Please design the front wall of the two upper parcel compartments. It also carries both door latches. Datum: the wall's middle, x to the right, z up.

It lies against two posts, 20 mm wide, centred at x = ±180. Rails leave 260 mm of height, and the doors 380 mm of width. Each latch takes two M4 screws:

- left: (-157, -27) and (-121, 27)
- right: (157, 27) and (121, -27)

Cable stubs, up to 9 mm across, leave the latches forward through the wall at (-123, -20), (-141, -20), (123, 20) and (141, 20). A divider's flange is riveted on at x = -54, z = ±90. An antenna lead passes at (-14, 110) and mustn't chafe.

A hard pull on a locked door puts 320 N sideways into its latch, 10 mm off the wall's face. The latches are 73 mm tall. Latches are replaced from the compartment side, and nobody can reach behind. Dry, but shaken. 40 a year.

The latches pull along the wall, but 10 mm off its face, which is 10.75 mm from the middle of a 1.5 mm sheet. That bends it with 320 x 10.75 = 3440 N mm. Even if a strip no taller than the latch took it all, the stress would be 3440 / (73 x 1.5² / 6) = 126 MPa. 5052-H32 yields at 160 MPa or more, so a flat sheet is enough. I laser cut it from 1.5 mm 5052-H32 aluminium, 378 x 259 mm. That leaves 1 mm at each side and 0.5 mm above and below.

Nobody can hold a nut behind the wall, so the latch screws enter pressed-in M4 nuts in 5.4 mm holes. Their shanks reach 0.9 mm into the sheet, so a 320 N pull, shared by two of them, presses on it with 320 / (2 x 5.4 x 0.9) = 33 MPa.

Four 4.2 mm rivet holes at x = ±180, z = ±90 fix the wall to the posts, and two more take the divider. The cable stubs pass through 10 mm holes. The antenna lead gets a 16 mm hole for a rubber grommet. With every hole cut in one go, both latches sit true to the rivet holes that place the wall on its posts.

The model, in CadQuery:

```python
"""Upper bulkhead."""

import cadquery as cq

SIDES = (-1, 1)  # left, right
SKIN = 1.5
RIVET_HOLE = 4.2
CLINCH_HOLE = 5.4
GROMMET_HOLE = 16
CAGE = 20
CAGE_X = 190
POST_X = CAGE_X - CAGE / 2
SILL_Z = 436
SHELF_Z = 716
CELL_H = SHELF_Z - CAGE - SILL_Z
WALL_RIVET_Z = 90
DIVIDER_RIVET_X = 54
HINGE_X = CAGE_X + 3
LATCH_SCREWS = ((36, -27), (72, 27))
LATCH_PLUG = (70, -20)
LATCH_PULL = (52, -20)
LATCH_LEAD_HOLE = 10
ANTENNA_X = -95
ANTENNA_ENTRY = (66, 50)


def corners(width, height):
    return [(i * width / 2, j * height / 2) for i in SIDES for j in SIDES]


def drill(part, points, d):
    """Holes right through the part, at (x, z) points."""
    return part.copyWorkplane(cq.Workplane("XZ")).pushPoints(points).hole(d)


BULKHEAD_GROMMET = (ANTENNA_X + ANTENNA_ENTRY[0] + 15, CELL_H / 2 - 20)
height = CELL_H
rivet_z = WALL_RIVET_Z
latches = ((-1, 1), (1, -1))
divider = -1
grommet = BULKHEAD_GROMMET

wall = (
    cq.Workplane("XZ")
    .rect(2 * CAGE_X - 2, height - 1)
    .extrude(-SKIN)
    .edges("|Y")
    .fillet(2)
)
wall = drill(wall, corners(2 * POST_X, 2 * rivet_z), RIVET_HOLE)
for s, up in latches:
    wall = drill(wall, [(s * (HINGE_X - x), up * z) for x, z in LATCH_SCREWS], CLINCH_HOLE)
    wall = drill(wall, [(s * (HINGE_X - x), up * z) for x, z in (LATCH_PLUG, LATCH_PULL)], LATCH_LEAD_HOLE)
wall = drill(wall, [(divider * DIVIDER_RIVET_X, s * rivet_z) for s in SIDES], RIVET_HOLE)
wall = drill(wall, [grommet], GROMMET_HOLE)

result = wall
```
